The wiring box of a fire monitor stands in rain and spray and needs a cover that a fitter can take off on site; 300 are made a year. The box's rim is 190 × 150 mm, with four M4 threads 10 mm deep on a 170 × 130 mm rectangle about its centre. On the rim lies a soft foam gasket, 3 mm thick, and round each screw a 7 mm spacer, 2 mm high, on which the cover comes to rest, so that the foam is pressed by a third all the way round, including midway along the 170 mm between screws.

The rim is flat and the spacers set the gap, so the cover can be a plain sheet without a fold or a lip.

It is laser cut from 5052, tumbled and painted. The outline is the rim's 190 × 150 mm with 1 mm corners, so it covers the whole gasket and nothing overhangs to catch.

Stiffness chooses the thickness. Between two screws the foam pushes the sheet up over 170 mm, and a cover that bows there loses the seal. I take 3 mm, which is (3/2)³ = 3.4 times as stiff as 2 mm; the seal midway is still to be tested with spray.

The four holes are 4.5 mm, smaller than the 7 mm spacers, so the sheet rests on metal and tightening harder cannot crush the foam. With an M4 × 12 screw, 3 mm of lid and 2 mm of spacer leave 7 mm in the thread.

CAD program (FreeCAD, mm):

```python
"""Box lid."""

import FreeCAD as App
import Part
from FreeCAD import Vector

BOX_L = 190
BOX_H = 150
LID_T = 3
LID_SCREW_IN = 10
CLEAR = {3: 3.4, 4: 4.5, 5: 5.5, 6: 6.6, 8: 8.4}


def grid(dx, dy, centre=(0, 0)):
    return [(centre[0] + i * dx / 2, centre[1] + j * dy / 2) for i, j in ((1, 1), (-1, 1), (-1, -1), (1, -1))]


LID_SCREWS = grid(BOX_L - 2 * LID_SCREW_IN, BOX_H - 2 * LID_SCREW_IN)

lid = Part.makeBox(BOX_L, BOX_H, LID_T, Vector(-BOX_L / 2, -BOX_H / 2, 0))
corners = [e for e in lid.Edges if e.BoundBox.ZLength > LID_T / 2]
lid = lid.makeFillet(1, corners)

screws = [Part.makeCylinder(CLEAR[4] / 2, LID_T + 2, Vector(x, y, -1)) for x, y in LID_SCREWS]
result = lid.cut(screws)
Part.show(result)
```
